- Links a curved sliding door to its guides. The door travels 280 straight down.
- Datum: robot's centre on the floor, front toward -y, mm; heights with the door shut.
- Two rail blocks, 20 wide and 40 high, centred at x ±48, z 572, front faces at y -79, M3 threads on 15 × 16.
- A belt clamp in the same plane: M3 at x 16, z 572 and 586. The belt pulls with up to 40 N.
- The door's seats are at y -160, M4 threads at x ±92, z 560 and 610.
- A camera and its bracket stand in the way of the travel: keep |x| under 60 free ahead of y -95.
- At the bottom, a pulley of 16 diameter on x 0, z 276, reaches forward to y -86.
- The top of the robot's body floor, a steel plate, is at z 244. 2,000 a year.

The door sits 81 ahead of its rail blocks, and a camera stands between. A hat shape solves both: a back plate across the blocks, two arms forward at x ±72, and ears turned outward to the door. The camera passes between the arms.

It is one strip of 3 mm S235, 40 high to match the blocks, laser-cut, bent four times and zinc plated. If the door jams, 40 N on arms 78 long gives 40 × 78 / 800 = 4 MPa, because they stand on edge. The back plate works harder, as the arms twist it flat between arm and block: with all 40 N on one arm, 3 × 40 × 78 / (40 × 3²) = 26 MPa in shear, still far below the 135 or so at which S235 yields in shear.

The ears rise to z 619, so each side of the door has two screws 50 apart and can't rock.

A rounded notch 21 wide in the back plate's lower edge lets it pass over the pulley with 2.5 to each side. At the end of travel the lower edge is at z 272, 28 above the body floor.

CAD program (FreeCAD, mm):

```python
"""Door carriage."""

import FreeCAD as App
import Part
from FreeCAD import Vector

SIDES = (1, -1)
CLEAR = {3: 3.4, 4: 4.5, 5: 5.5, 6: 6.6}
BAY_FRONT = -69
DOOR_SEAT_Y, DOOR_SCREW_X, DOOR_SCREW_Z = -160, 92, (560, 610)
MAST_Y = BAY_FRONT
DOOR_TRAVEL = 280
RAIL_X = 48
BLOCK = (20, 40, 10)
BLOCK_SCREWS = (15, 16)
BLOCK_Z = DOOR_SCREW_Z[0] + 12
CARRIAGE_T = 3
CARRIAGE_ARM_X = 72
CLAMP_X = 16
CLAMP_Z = 579
CLAMP_SCREWS = 14
PULLEY_Z = 276


def corners(w, h):
    return [(s * w / 2, t * h / 2) for t in SIDES for s in SIDES]


def paired(points):
    return [(s * x, y) for x, y in points for s in SIDES]


def around(centre, points):
    return [(centre[0] + x, centre[1] + y) for x, y in points]


BLOCK_HOLES = paired(around((RAIL_X, BLOCK_Z), corners(*BLOCK_SCREWS)))
CLAMP_HOLES = [(CLAMP_X, CLAMP_Z + s * CLAMP_SCREWS / 2) for s in SIDES]


def upright_edges(shape, places):
    """The full-height edges of the strip at the given x and y."""
    centres = [Vector(x, y, BLOCK_Z) for x, y in places]
    return [e for e in shape.Edges if any(e.CenterOfMass.distanceToPoint(c) < 1e-3 for c in centres)]


def holes(y, *patterns, reach=8):
    """Cutters for round holes through a wall at y; each pattern is a diameter and its places."""
    return [Part.makeCylinder(d / 2, 2 * reach, Vector(px, y - reach, pz), Vector(0, 1, 0)) for d, places in patterns
            for px, pz in places]


back, ear = MAST_Y - BLOCK[2] - CARRIAGE_T / 2, DOOR_SEAT_Y + CARRIAGE_T / 2
t = CARRIAGE_T / 2
half = [
    (CARRIAGE_ARM_X + t, back + t),
    (CARRIAGE_ARM_X + t, ear + t),
    (DOOR_SCREW_X + 9, ear + t),
    (DOOR_SCREW_X + 9, ear - t),
    (CARRIAGE_ARM_X - t, ear - t),
    (CARRIAGE_ARM_X - t, back - t),
]
outline = [Vector(x, y, BLOCK_Z - BLOCK[1] / 2) for x, y in half + [(-x, y) for x, y in half[::-1]]]
carriage = Part.Face(Part.makePolygon(outline + outline[:1])).extrude(Vector(0, 0, BLOCK[1]))

# bends: inner radius t, outer radius 2 t
carriage = carriage.makeFillet(CARRIAGE_T, upright_edges(carriage, paired([half[1], half[5]])))
carriage = carriage.makeFillet(2 * CARRIAGE_T, upright_edges(carriage, paired([half[0], half[4]])))

tabs = []
top = DOOR_SCREW_Z[1] + 9
for s in SIDES:
    tab = Part.makeBox(18, CARRIAGE_T, top - BLOCK_Z, Vector(s * DOOR_SCREW_X - 9, DOOR_SEAT_Y, BLOCK_Z))
    top_corners = [e for e in tab.Edges if e.BoundBox.ZMin > top - 0.01 and abs(e.Length - CARRIAGE_T) < 1e-3]
    tabs.append(tab.makeFillet(4, top_corners))
carriage = carriage.multiFuse(tabs).removeSplitter()

cutters = holes(back, (CLEAR[3], BLOCK_HOLES + CLAMP_HOLES))
cutters += holes(ear, (CLEAR[4], paired([(DOOR_SCREW_X, z) for z in DOOR_SCREW_Z])))

# passes over the pulley
slot_z, slot_y = PULLEY_Z + DOOR_TRAVEL - 5, back - CARRIAGE_T
r, straight = 21 / 2, (31 - 21) / 2
a = Vector(r, slot_y, slot_z - straight)
b = Vector(r, slot_y, slot_z + straight)
c = Vector(-r, slot_y, slot_z + straight)
d = Vector(-r, slot_y, slot_z - straight)
slot = Part.Wire([
    Part.LineSegment(a, b).toShape(),
    Part.Arc(b, Vector(0, slot_y, slot_z + 31 / 2), c).toShape(),
    Part.LineSegment(c, d).toShape(),
    Part.Arc(d, Vector(0, slot_y, slot_z - 31 / 2), a).toShape(),
])
cutters.append(Part.Face(slot).extrude(Vector(0, 2 * CARRIAGE_T, 0)))

result = carriage.cut(cutters).removeSplitter()
Part.show(result)
```
